- Carries the rollers that fend off a 12 mm hoist rope where it leaves a carriage's roof.
- Datum: the rope's middle position at the roof's top face; x outward along the hull.
- Two long rollers, 30 mm in diameter and 182 mm long, lie across the hull on 16 mm pins. The rope may lean about 2 degrees along the hull before it touches one; it leaves its guide sheave 140 mm below the roof.
- The rope wanders up to 65 mm to each side.
- Separate end walls, with inner faces at x = ±46, carry two shorter rollers and are welded on.
- Two M10 threads in the roof's beam at x = −78.5, y = ±40.
- Rubber buffers stand from y = ±112 outwards.
- Peak rope pull is 61 kN; allow for a 5 degree bend over a roller.
- Outdoors, six a year.

The long rollers need two parallel walls and a floor to screw down, which is one channel folded from 6 mm plate. The walls stand 184 mm apart inside, 1 mm clear of each roller end. They are 196 mm apart outside, so they pass between the buffers.

The pin holes are 55 mm above the roof and 56 mm apart. That leaves 26 mm between the rollers, or 7 mm on each side of the rope. Over the 195 mm from the sheave, 7 mm is 2 degrees.

A bend of 5 degrees at 61 kN pushes with 5.3 kN. With the rope 65 mm off the middle, over eight tenths of that goes to one wall: 4,500 / (16 × 6) = 47 MPa under the pin, so mild steel is enough.

The floor has a slot of 156 × 26 mm for the rope's wander, and runs inward to take the two screws. The pin holes are drilled in a jig so that they line up across the channel.

CAD program (build123d, mm):

```python
"""Fairlead. Here x runs outward from the hull's middle, so the rope's middle position is at x = 890; z = 0 is the roof's top face."""

import math
from functools import cache
from build123d import *

HALF = 319
BEAM_X = (785, 838)
ROPE_X, ROPE_D, ROPE_FLOAT = 890, 12, 72
FAIRLEAD_HALF = 92
FAIRLEAD_T = 6
FAIRLEAD_H = 76
FAIRLEAD_IN = 46
ROLLER_PIN = 16
ROLLER_OFF = 28
ROLLER_Z = 55
FAIRLEAD_SCREWS = [(sum(BEAM_X) / 2, y) for y in (-40, 40)]
CLEAR = {4: 4.5, 5: 5.5, 6: 6.6, 8: 9, 10: 11, 12: 13.5, 16: 17.5}


def polar(centre, radius, angle):
    return (centre[0] + radius * math.cos(math.radians(angle)), centre[1] + radius * math.sin(math.radians(angle)))


def heading(a, b):
    return math.degrees(math.atan2(b[1] - a[1], b[0] - a[0]))


def closed(corners):
    """A face from corners (start, middle, end); a sharp corner has all three in one place."""
    edges = []
    for (start, middle, end), (after, _, _) in zip(corners, corners[1:] + corners[:1]):
        if math.dist(start, end) > 1e-6:
            edges.append(Edge.make_three_point_arc(start, middle, end))
        if math.dist(end, after) > 1e-6:
            edges.append(Edge.make_line(end, after))
    face = Face(Wire(edges))
    return face if face.normal_at().Z > 0 else -face


def outline(points):
    """A polygon through (x, y), or (x, y, radius) for a rounded corner."""
    corners = []
    for before, here, after in zip(points[-1:] + points[:-1], points, points[1:] + points[:1]):
        radius = here[2] if len(here) > 2 else 0
        back = heading(here, before)
        half = ((heading(here, after) - back + 180) % 360 - 180) / 2
        sine = abs(math.sin(math.radians(half)))
        leg = radius * math.cos(math.radians(half)) / sine
        corners.append((polar(here, leg, back), polar(here, radius / sine - radius, back + half), polar(here, leg, back + 2 * half)))
    return closed(corners)


def beside(points, distance):
    """A polyline moved to its right, and the angle by which it turns left at each point."""
    ways = [heading(a, b) for a, b in zip(points, points[1:])]
    turns = [(b - a + 180) % 360 - 180 for a, b in zip(ways[:1] + ways, ways + ways[-1:])]
    return [polar(p, distance / math.cos(math.radians(t / 2)), w + t / 2 - 90) for p, w, t in zip(points, ways[:1] + ways, turns)], turns


def folded(points, thickness, radius):
    """The section of a bent sheet that lies to the right of a polyline."""
    outer, turns = beside(points, thickness)
    left = [(*p, 0 if not t else radius + thickness * (t < 0)) for p, t in zip(points, turns)]
    right = [(*p, 0 if not t else radius + thickness * (t > 0)) for p, t in zip(outer, turns)]
    return outline(left + right[::-1])


def rod(start, way, diameter, length, mode=Mode.ADD):
    add(Solid.make_cylinder(diameter / 2, length, Plane(origin=start, z_dir=way)), mode=mode)


def bore(start, way, diameter, length):
    rod(start, way, diameter, length, Mode.SUBTRACT)


Y = Vector(0, 1, 0)


@cache
def make_fairlead():
    with BuildPart() as part:
        with BuildSketch(Plane.YZ.offset(BEAM_X[0] + 8)):
            add(folded([(-FAIRLEAD_HALF, FAIRLEAD_H), (-FAIRLEAD_HALF, FAIRLEAD_T), (FAIRLEAD_HALF, FAIRLEAD_T), (FAIRLEAD_HALF, FAIRLEAD_H)], FAIRLEAD_T, 8))
        extrude(amount=ROPE_X + FAIRLEAD_IN + FAIRLEAD_T - BEAM_X[0] - 8)
        with BuildSketch():
            with Locations((ROPE_X, 0)):
                SlotOverall(2 * ROPE_FLOAT + ROPE_D, 26, rotation=90)
            with Locations(*FAIRLEAD_SCREWS):
                Circle(CLEAR[10] / 2)
        extrude(amount=FAIRLEAD_T, mode=Mode.SUBTRACT)
        for side in (-1, 1):
            bore((ROPE_X + side * ROLLER_OFF, -HALF, ROLLER_Z), Y, ROLLER_PIN + 0.3, 2 * HALF)
    return part.part


result = make_fairlead()
```
